Palm and sprung jaw together make a toy robot's hand that holds a 10 g card; this is the palm, 200,000 a year, and it must survive 850 mm falls. From the centre of the wrist face (x outward, z down, y across), an ABS sleeve's spigot of 14.2 x 28.4 mm enters by 4 mm, the jaw turns on a 3 mm steel pin, 36 mm long, along y at x 8, z 15.8, and the two meet on a line from x −7.3, z 37 to x 11.8, z 19.8, with half of a 4.4 x 3.9 mm notch in each at x 1. A coil spring, 4.4 mm outside and 3.5 inside, 17.7 mm long as fitted, pushes the jaw's tail outward at x 9.2, z 8 with 2.8 N, and the tail, whose tip is at z 5, must stop after opening by 18 degrees.

I make the palm an open ABS shell with 1.6 mm walls that faces the jaw, so one straight draw forms the inside and the spring drops in from the open side. The wrist end fits the spigot and is cemented to it.

The spring is 17.7 mm long and ends at x 9.2, so its seat stands at x −8.5. Left whole, the sloping wall would cover the seat's edge toward the wrist and stand up to 0.5 mm proud of it under the coil, so the spring would sit askew. I therefore cut that wall back to x −8.5 over a circle of 5.4 mm round the peg, which leaves about 2 mm of wall. A 2.6 mm guide peg, 12 mm long, runs up inside the coil and keeps it from buckling as the jaw opens.

The pin is pressed into both side walls, in holes of 2.97 mm formed by two side pins in the mould. About 2 mm of wall remains between hole and rim. The tail's tip is 10.8 mm above the pin, and at 18 degrees it has swung in to x 5.8. Two ribs end exactly there and stop it, so the spring is never the stop. The notch runs straight across.

CAD program (CadQuery, mm):

```python
"""Hand. Its origin is on the shoulder's axis, with z up: the wrist face lies at z = WRIST, and the brief's z is WRIST minus the z used here."""

import math
import cadquery as cq

DRAFT = 1.0
RIB_DRAFT = 0.6
WRIST = -61.5
SPIGOT_HALF, SPIGOT_LONG = (7.1, 14.2), 4.0
HAND_SIDE = [(16, WRIST), (19, -70.5), (18.1, -78), (14, -102.5)]
HAND_BELLY = [(-9, WRIST), (-11.9, -72, 25), (-12.3, -88, 25), (-7.3, -98.5)]
HAND_RIM = [(11.8, -81.3), (11, -70.5), (8.8, WRIST)]
JAW_PIN = (8.0, -77.3)
JAW_PIN_SEAT = 2.97
JAW_OPEN = 18.0
BITE, BITE_HALF = 1.0, 2.3  # x of the bite's middle, and its half width
JAW_SPRING_Z, JAW_SPRING_X, JAW_TOP = -69.5, (-8.5, 9.2), WRIST - SPIGOT_LONG - 1


def tan(degrees):
    return math.tan(math.radians(degrees))


def whole(half):
    """A symmetric outline from its right half."""
    return [(-y, z) for y, z in half] + half[::-1]


def toward_belly(x):
    """A workplane at x that faces -x, with z up."""
    return cq.Workplane(cq.Plane(origin=(x, 0, 0), xDir=(0, -1, 0), normal=(-1, 0, 0)))


def side_view(outline, r):
    """A prism along y from corners (x, z), with the belly's two corners rounded."""
    return (
        cq.Workplane("XZ")
        .polyline(outline)
        .close()
        .extrude(40, both=True)
        .edges("|Y")
        .filter(lambda e: e.Center().x < -10)
        .fillet(r)
    )


def peg(root, end, d, draft, lead=0.3):
    """A peg along x on the spring's axis, d across at its chamfered tip."""
    r = d / 2
    return (
        cq.Workplane("XZ", origin=(0, 0, JAW_SPRING_Z))
        .polyline([(root, 0), (root, r + (end - root) * tan(draft)), (end - lead, r), (end, r - lead), (end, 0)])
        .close()
        .revolve(360, (0, 0, 0), (1, 0, 0))
    )


def bite_line(x):
    """z of the line on which hand and jaw meet."""
    (x0, z0), (x1, z1) = HAND_BELLY[-1], HAND_RIM[0]
    return z0 + (z1 - z0) * (x - x0) / (x1 - x0)


def bite():
    x0, x1 = BITE - BITE_HALF, BITE + BITE_HALF
    return [(x0, bite_line(x0)), (x1 - 0.2, bite_line(x0) + 0.2), (x1, bite_line(x1)), (x0 + 0.2, bite_line(x1) - 0.2)]


def hand_room(w):
    """The room inside the hand; at the wrist it fits the sleeve's spigot."""
    a, b = SPIGOT_HALF
    seat = WRIST - SPIGOT_LONG
    front = [(b + 0.3, WRIST + 2), (b + 0.3, seat), (HAND_SIDE[1][0] - w, HAND_SIDE[1][1] - 0.3)]
    front += [(y - w, z) for y, z in HAND_SIDE[2:]]
    end_x, end_z = HAND_BELLY[-1]
    side = [(-a - 0.05, WRIST + 2), (-a - 0.05, seat)]
    side += [(x + w, z) for x, z, r in HAND_BELLY[1:3]]
    side += [(end_x + w + 0.6, end_z - 1), (15, end_z - 1), (15, WRIST + 2)]
    room = toward_belly(14).polyline(whole(front)).close().extrude(28, taper=RIB_DRAFT)
    return room.intersect(side_view(side, HAND_BELLY[1][2] - w))


def jaw_stop_x():
    """Where the tip of the jaw's tail stands with the jaw open."""
    dx, dz = JAW_SPRING_X[1] - JAW_PIN[0], JAW_TOP - JAW_PIN[1]
    return JAW_PIN[0] + dx * math.cos(math.radians(JAW_OPEN)) - dz * math.sin(math.radians(JAW_OPEN))


hand = (
    toward_belly(12)
    .polyline(whole(HAND_SIDE))
    .close()
    .extrude(26, taper=RIB_DRAFT)
    .intersect(side_view([p[:2] for p in HAND_BELLY + HAND_RIM], HAND_BELLY[1][2]))
    .cut(hand_room(1.6))
)

# clears the sloping wall off the spring's seat
seat_depth = -7 - JAW_SPRING_X[0]
hand = hand.cut(
    toward_belly(-7)
    .center(0, JAW_SPRING_Z)
    .circle(5.4 / 2 + seat_depth * tan(DRAFT))
    .extrude(seat_depth, taper=DRAFT)
)

# spring seat and guide
hand = hand.union(peg(-10.2, JAW_SPRING_X[0], 5.4, DRAFT))
hand = hand.union(peg(-9, 3.5, 2.6, RIB_DRAFT))

# the jaw's stops
stop_long = jaw_stop_x() + 10
stop_grow = 2 * stop_long * tan(RIB_DRAFT)
hand = hand.union(
    cq.Workplane("YZ", origin=(-10, 0, 0))
    .pushPoints([(-7.8, -68), (7.8, -68)])
    .rect(1.6 + stop_grow, 4 + stop_grow)
    .extrude(stop_long, taper=RIB_DRAFT)
)

hand = hand.cut(cq.Workplane("XZ").polyline(bite()).close().extrude(25, both=True))
hand = hand.cut(cq.Workplane("XZ").moveTo(*JAW_PIN).circle(JAW_PIN_SEAT / 2).extrude(25, both=True))

result = hand
```
